Design the support that holds a rear swivel castor in a warehouse robot's chassis. Datum: ground level, midway between the two upright plates it's welded between; their faces are at x = ±98. y = 0 is the castor's axis. The plate at x = 98 ends 38 mm past that axis toward the robot's rear; the other runs on.

The castor's top plate bears upward at z = 130, centred on x = 8, with four M8 screws at ±40 in x and ±30 in y from that centre. Its wheels sweep a radius of 87 mm, through a Ø180 hole in the floor plate. The floor's top is z = 40.

On one side of the robot, a scanner's bracket bears on a vertical face at y = 100, with two M5 screws at x = 53 and 83, z = 85. The other side uses the same piece turned half round.

A hard stop puts 2,500 N on the castor, and the wheel trails its axis by 30 mm. Keep below z = 180. Quantity: 600 a year.

A channel turned upside down does the whole job: its top takes the castor, its legs stand on the floor, and one leg is the scanner's face. It is 5 mm S235, laser-cut and bent twice at an inner radius of 6, then welded in at floor and ends. At x = 98, the rear leg and the last 62 mm of the top meet no plate; that leg is held by the floor, the top and its inner end.

The legs are 200 mm apart outside. Inside, each is 95 mm from the castor's axis, which clears the 87 mm sweep by 8 and lands the leg beside the floor's hole.

The worst case has the wheel trailing toward a leg, so one row of screws takes all 2,500 N. That leg carries 2,500 × 125 / 190 = 1,645 N. At the screw row, 65 mm away, the 196 mm wide top less two 9 mm holes has a section modulus of 742 mm³: 1,645 × 65 / 742 = 144 MPa, against a yield of 235.

The scanner's two holes are tapped in the leg. They are in both pieces, so there's only one part to stock.

The model, in build123d:

```python
"""Castor bridge."""

import math
from build123d import *

SIDES = (1, -1)


def mirrored(spots):
    return [(s * a, b) for s in SIDES for a, b in spots]


def corners(a, b, centre=(0, 0)):
    return [(centre[0] + s * a, centre[1] + t * b) for s in SIDES for t in SIDES]


CLEAR = {3: 3.4, 4: 4.5, 5: 5.5, 6: 6.6, 8: 9, 10: 11, 12: 13.5}  # clearance holes, ISO 273
SCAN_Z = 188  # the scanners look through a slot between skirts and decks that runs all round, below the 200 test piece of ISO 3691-4
FLOOR_Z = 40
WEB_X, WEB_T = 228, 6
RAIL_X = 430
CASTOR_X = 340
CASTOR_H = 130
CASTOR_HOLES = corners(40, 30)
BRIDGE_X, BRIDGE_T, BRIDGE_HALF = (WEB_X + WEB_T + RAIL_X) / 2, 5, 100
SCANNER_AT = (400, 740)
SCANNER_EYE = 66
SCANNER_PLATE_FEET = mirrored([(15, -33)])
SCANNER_PLATE_T = 4
SCANNER_SHELF = SCAN_Z - SCANNER_EYE - SCANNER_PLATE_T
PLANE = {"x": Plane.YZ, "y": Plane.XZ, "z": Plane.XY}
WAY = {"x": Vector(1, 0, 0), "y": Vector(0, 1, 0), "z": Vector(0, 0, 1)}
CUT = Mode.SUBTRACT


def across(axis, at):
    """The sketch plane square to an axis; its coordinates are the other two, in the order x, y, z."""
    return PLANE[axis].offset(-at if axis == "y" else at)


def outline(*points):
    """A sketch through (a, b) corners; (a, b, radius) rounds that corner."""
    turns = []
    for before, here, after in zip(points[-1:] + points[:-1], points, points[1:] + points[:1]):
        p, radius = Vector(*here[:2]), here[2] if len(here) > 2 else 0
        back, on = (Vector(*before[:2]) - p).normalized(), (Vector(*after[:2]) - p).normalized()
        half = math.radians(back.get_angle(on)) / 2
        reach = radius / math.tan(half) if radius else 0
        turns.append((p + back * reach, radius and p + (back + on).normalized() * (radius / math.sin(half) - radius), p + on * reach))
    with BuildSketch() as sketch:
        with BuildLine():
            for (start, middle, end), (following, _, _) in zip(turns, turns[1:] + turns[:1]):
                if (end - start).length > 1e-6:
                    ThreePointArc(start, middle, end)
                if (following - end).length > 1e-6:
                    Line(end, following)
        make_face()
    return sketch.sketch


def folded(thickness, radius, *path):
    """The section of bent sheet that lies to the left of a path; radius is the inner one, unless a corner gives its own."""
    points = [Vector(*p[:2]) for p in path]
    ways = [(b - a).normalized() for a, b in zip(points, points[1:])]
    near, far = [], []
    for p, given, come, go in zip(points, path, ways[:1] + ways, ways + ways[-1:]):
        inner, turn = given[2] if len(given) > 2 else radius, come.cross(go).Z
        radii = (0, 0) if abs(turn) < 1e-9 else (inner + thickness, inner) if turn > 0 else (inner, inner + thickness)
        q = p + Vector(-come.Y - go.Y, come.X + go.X) * (thickness / (1 + come.dot(go)))
        near.append((p.X, p.Y, radii[0]))
        far.append((q.X, q.Y, radii[1]))
    return outline(*near, *far[::-1])


def slab(axis, start, end, sketch, mode=Mode.ADD):
    extrude(across(axis, min(start, end)) * sketch, amount=abs(end - start), dir=WAY[axis], mode=mode)


def rods(axis, start, end, d, spots=((0, 0),), mode=Mode.ADD):
    with Locations(*[across(axis, (start + end) / 2).location * Pos(*spot) for spot in spots]):
        Cylinder(d / 2, abs(end - start), mode=mode)


def holes(axis, start, end, d, spots=((0, 0),)):
    rods(axis, start, end, d, spots, CUT)


def shifted(spots, by):
    return [(a + by[0], b + by[1]) for a, b in spots]


SCANNER_HOLES = shifted(SCANNER_PLATE_FEET, (SCANNER_AT[0] - BRIDGE_X, SCANNER_SHELF))

top, half = CASTOR_H + BRIDGE_T, RAIL_X - BRIDGE_X
with BuildPart() as bridge:
    slab("x", -half, half, folded(BRIDGE_T, 6, (BRIDGE_HALF, FLOOR_Z), (BRIDGE_HALF, top), (-BRIDGE_HALF, top), (-BRIDGE_HALF, FLOOR_Z)))
    holes("z", CASTOR_H, top, CLEAR[8], shifted(CASTOR_HOLES, (CASTOR_X - BRIDGE_X, 0)))
    holes("y", 0, BRIDGE_HALF, 5, SCANNER_HOLES)

result = bridge.part
```
